- Drives a 3 mm round belt from a small brushless motor at up to 800 rpm.
- The belt's other pulley has a 100 mm pitch diameter and must turn at a quarter of the motor's speed.
- Datum: the motor's mounting face, z along the shaft.
- Shaft: 5 mm, ending at z 14.5. A flat 2 mm from its axis runs from z 4.5 to the end.
- Belt middle at z 5.5.
- Bracket and motor boss reach z 2. Three screw heads round the shaft come in to 15.2 mm from its axis and stand up to z 4.4.
- Torque 0.1 N m; it must come off for service.
- Indoors. 3,000 a year.

A quarter of the speed on a 100 mm pulley means a 25 mm pitch diameter here. Groove, bore and hub are all round, so it is turned from 6061 aluminium bar.

The grooved part is 6 mm thick, from z 2.5 to 8.5, with the groove in its middle at the belt's level. The groove's radius is 1.7 mm for the 3 mm belt. The rim is 27 mm across and clears the screw heads by 1.7 mm.

The belt leaves no room for a screw in the rim, so a hub 16 mm in diameter and 6 mm long carries on to the end of the shaft. An M3 set screw through it presses on the flat, with 5.5 mm of wall for its thread. It passes the torque and comes loose with a hexagon key.

The model, in OpenSCAD:

```openscad
// Motor pulley. z = 0 is the rim's lower face, 2.5 mm above the motor's mounting face.

$fn = 96;

BELT_D = 3;
MOTOR_PITCH = 25;
GROOVE_R = 1.7;
GROOVE_RIM = 1;
MOTOR_SHAFT = 5;
// motor pulley
SHEAVE_T = 6;
HUB_D = 16;
HUB_H = 6;
SCREW_R = 1.5;
eps = 0.01;

// A pulley's rim with its round groove.
module sheave(pitch, thickness, level) {
    middle = (pitch - BELT_D) / 2 + GROOVE_R;
    rotate_extrude()
        difference() {
            square([pitch / 2 + GROOVE_RIM, thickness]);
            hull()
                for (x = [middle, middle + 2 * BELT_D])
                    translate([x, level])
                        circle(GROOVE_R);
        }
}

difference() {
    union() {
        sheave(MOTOR_PITCH, SHEAVE_T, SHEAVE_T / 2);
        cylinder(h = SHEAVE_T + HUB_H, r = HUB_D / 2);
    }
    translate([0, 0, -eps])
        cylinder(h = SHEAVE_T + HUB_H + 2 * eps, r = MOTOR_SHAFT / 2);
    translate([0, 0, SHEAVE_T + HUB_H / 2])
        rotate([0, 90, 0])
            cylinder(h = HUB_D, r = SCREW_R);
}
```
